To set a saw's crosscut fence square, the user pushes a pin up through the carriage with a finger and swings the fence against it. Let go, the pin must drop and leave the top clear for boards. Heights are from the carriage's top.

- The pin runs in a steel bush 21.5 mm long. Its bore is 10.2 mm wide for the first 9 mm, then narrows in a cone to 8.03 mm at a depth of 9.65 mm.
- At rest the pin is flush. Raised, it stands at least 5 mm proud and cannot come out.
- The fence's lower edge is on the carriage's top; it presses the pin sideways with about 65 N.
- Below the carriage there is room down to 40 mm.
- Fine sawdust gets in.
- 1,500 pins a year.

Gravity returns this pin, so it needs no spring, only free play and a seat. The shank is 7.97 mm in the 8.03 mm bore. The head is 10 mm wide, and a cone under it lands on the bush's cone with the top face flush.

A groove for an 8 mm circlip lies 27.5 mm down, 6 mm below the bush's end. The circlip meets the bush after 6 mm of lift, so the pin stands 6 mm proud and cannot be pushed out. The shank ends 3 mm beyond the groove's upper edge, at 30.5 mm, and gives the finger something to push.

At full lift 65 N acts at most 15.7 mm above the narrow part of the bore. That is about 1,020 Nmm on the 8 mm shank, or 20 MPa, so strength does not decide the material. I choose free-cutting steel 11SMnPb30, turned from bright bar and zinc plated.

The part in FreeCAD (millimetres):

```python
"""Square stop pin."""

import FreeCAD as App
import Part
from FreeCAD import Vector

NOTCH = 21.5
STOP_HEAD = 9
STOP_LIFT = 6

STOP_GROOVE = -NOTCH - STOP_LIFT

z = STOP_GROOVE

profile = Part.makePolygon([
    Vector(0, 0, 0),
    Vector(5, 0, 0),
    Vector(5, 0, -STOP_HEAD - 0.06),
    Vector(3.985, 0, -STOP_HEAD - 0.67),
    Vector(3.985, 0, z),
    Vector(3.8, 0, z),
    Vector(3.8, 0, z - 0.9),
    Vector(3.985, 0, z - 0.9),
    Vector(3.985, 0, z - 3),
    Vector(0, 0, z - 3),
    Vector(0, 0, 0),
])

result = Part.Face(profile).revolve(Vector(0, 0, 0), Vector(0, 0, 1), 360)

Part.show(result)
```
